- The index plate of a hand-swung lifting head on a glazing robot. A spring pin drops into it to hold the head at any 30 degree step, up to 90 degrees each way from straight ahead.
- Datum: the upright swivel axis. The plate is welded round a 60 mm tube on that axis.
- The pin is 20 mm across and stands 68 mm from the axis. It is held just above and just below the plate, in parts that leave 17 mm between them.
- When the head tilts, whatever lies more than 24 mm behind the axis passes between two fixed plates 100 mm apart.
- Load: 42 kN across the pin, along the swing, if the axis is not plumb.
- Outdoors; 150 a year.

The pin is held on both sides, so this plate takes the whole 42 kN in the middle. In 12 mm S355 the hole's wall sees 42,000 / (20 x 12) = 175 MPa, and the plate fits the 17 mm gap with room to move.

Seven 20 mm holes lie on the 68 mm radius. Neighbours keep 15 mm of metal between them, and the 92 mm rim leaves 14 mm outside. The end holes push towards the rear edge, so the full width carries on to 24 mm behind the axis. That again leaves 14 mm, with 42,000 / (2 x 14 x 12) = 125 MPa in shear.

Further back the plate narrows to 94 mm, for 3 mm on each side between the fixed plates. It ends 44 mm behind the axis, so metal still surrounds the tube.

The outline is laser cut. The index holes are bored to size after welding, from the swivel axis, because heat would shift them and a reamer would only follow the shifted hole.

The part in FreeCAD (millimetres):

```python
"""Quadrant."""

import math
import FreeCAD as App
import Part
from FreeCAD import Vector


def polar(r, degrees, centre=(0, 0)):
    return Vector(centre[0] + r * math.cos(math.radians(degrees)), centre[1] + r * math.sin(math.radians(degrees)), 0)


SWIVEL_RANGE = 90
PLATE = 12
WELD_GAP = 0.4  # round a boss in a cut hole
NOSE_X = 50
ROCKER_X = 30
QUADRANT_R, INDEX_R, INDEX_D, INDEX_STEP = 92, 68, 20, 30  # the swivel's spring lock


def holes(points, d):
    """Through holes along z."""
    return [Part.makeCylinder(d / 2, PLATE + 2, Vector(p.x, p.y, -1)) for p in points]


INDEX_HOLES = [polar(INDEX_R, 90 + a) for a in range(-SWIVEL_RANGE, SWIVEL_RANGE + 1, INDEX_STEP)]

back, ear, waist = -ROCKER_X - 14, -24, NOSE_X - 3  # cut back to pass between the two fixed plates
corner = 10
ear_x = math.sqrt(QUADRANT_R**2 - ear**2)  # where the ears meet the rim

# anticlockwise from the right ear
p1 = Vector(ear_x, ear, 0)
p2 = Vector(-ear_x, ear, 0)
p3 = Vector(-waist, ear, 0)
p4 = Vector(-waist, back + corner, 0)
p5 = Vector(-waist + corner, back, 0)
p6 = Vector(waist - corner, back, 0)
p7 = Vector(waist, back + corner, 0)
p8 = Vector(waist, ear, 0)
outline = Part.Wire([
    Part.Arc(p1, Vector(0, QUADRANT_R, 0), p2).toShape(),
    Part.LineSegment(p2, p3).toShape(),
    Part.LineSegment(p3, p4).toShape(),
    Part.Arc(p4, polar(corner, 225, (-waist + corner, back + corner)), p5).toShape(),
    Part.LineSegment(p5, p6).toShape(),
    Part.Arc(p6, polar(corner, 315, (waist - corner, back + corner)), p7).toShape(),
    Part.LineSegment(p7, p8).toShape(),
    Part.LineSegment(p8, p1).toShape(),
])

quadrant = Part.Face(outline).extrude(Vector(0, 0, PLATE))
quadrant = quadrant.cut(holes([Vector(0, 0, 0)], 2 * ROCKER_X + WELD_GAP) + holes(INDEX_HOLES, INDEX_D))

result = quadrant
Part.show(result)
```
